Two battery straps, 10 mm wide and 0.8 mm thick, loop round a quadcopter's top plate and pack, and this piece keeps them from creeping along the plate. From the craft's centre, nose toward +y, they cross the plate's underside at y -7.5 and y 15.5. The plate is 2 mm thick and has countersunk holes for M2 x 6 thread-forming screws at x 0, y -48, -16 and 4, entered from above. Underneath, screw tips at (±10, ±10) come within 2 mm of the plate, and a capacitor 8 mm across at (-2.8, 22) within 4 mm. The camera cage's roof lies against the plate's underside from y 21.5 forward, and a holder for the battery leads stands 1 mm below the plate at x 3.85 to 12.95, y -51.3 to -31.9. The pack can be moved 13 mm aft, so a strap may need a place further back. Straps are threaded by hand in the field. Quantity: 800 a year.

The straps need fences along the plate, and the plate already has three screw holes on its centre line. So the piece is a narrow bar with a boss at each hole.

The bosses are 4 mm high and the bar only 2.6 mm, which leaves a 1.4 mm slot under the plate for a 0.8 mm strap. Where they meet the plate, the bosses are 6.8 mm across. The middle bay is then 13.2 mm long for a 10 mm strap, and the rear one is 25.2 mm. The lead holder leaves the front 12.5 mm of the rear bay free, which is room for a strap that follows the pack aft. The front boss keeps the other strap from sliding back, and the cage's roof, 1 mm ahead of that strap, keeps it from sliding forward.

Between bosses the bar is waisted to about 4 mm, well inside the screw tips. It ends at y 7.7, short of the capacitor.

It is moulded in TPU, which does not chafe the webbing. The M2 x 6 screws form their own thread in 1.7 mm pilot holes, using the full 4 mm of the boss.

CAD program (CadQuery, mm):

```python
"""Strap holder. A bar under the top plate that keeps each strap in its bay.

x and y are from the craft's centre; z = 0 is the bar's underside, 4 mm below the plate.
"""

from math import asin, atan2, cos, hypot, sin
import cadquery as cq


def flipped(circles, i=1, j=1, middle=0):
    """An outline mirrored in x (i = -1) or y (j = -1), and shifted along y."""
    return [(i * x, middle + j * y, r) for x, y, r in circles][:: i * j]


def tangents(circles):
    """Start and end of the straight from each circle to the next."""
    runs = []
    for (x0, y0, r0), (x1, y1, r1) in zip(circles, circles[1:] + circles[:1]):
        a = atan2(y1 - y0, x1 - x0) + asin((r0 - r1) / hypot(x1 - x0, y1 - y0))
        runs.append(((x0 + r0 * sin(a), y0 - r0 * cos(a)), (x1 + r1 * sin(a), y1 - r1 * cos(a))))
    return runs


def outline(circles, plane="XY"):
    """The closed belt that runs anticlockwise round circles (x, y, r); r < 0 is a hollow."""
    runs = tangents(circles)
    belt = cq.Workplane(plane).moveTo(*runs[0][0])
    for (_, end), following in zip(runs, runs[1:] + runs[:1]):
        belt = belt.lineTo(*end).tangentArcPoint(following[0], relative=False)
    return belt.close()


STRAP_BOSS_Y = (-48, -16, 4)
STRAP_HOLDER_H, STRAP_BOSS_D, STRAP_PILOT = 4, 7.4, 1.7

r, neck = STRAP_BOSS_D / 2, 2
side = [c for y in STRAP_BOSS_Y for c in ((neck + 12, y - 7.5, -12), (0, y, r), (neck + 12, y + 7.5, -12))][1:-1]
bosses = [(0, y) for y in STRAP_BOSS_Y]

result = (
    outline(side + flipped(side[1:-1], i=-1))
    .extrude(STRAP_HOLDER_H - 1.4)
    .pushPoints(bosses)
    .circle(r - 0.3)
    .extrude(STRAP_HOLDER_H)
    .pushPoints(bosses)
    .circle(STRAP_PILOT / 2)
    .cutBlind(STRAP_HOLDER_H)
)
```
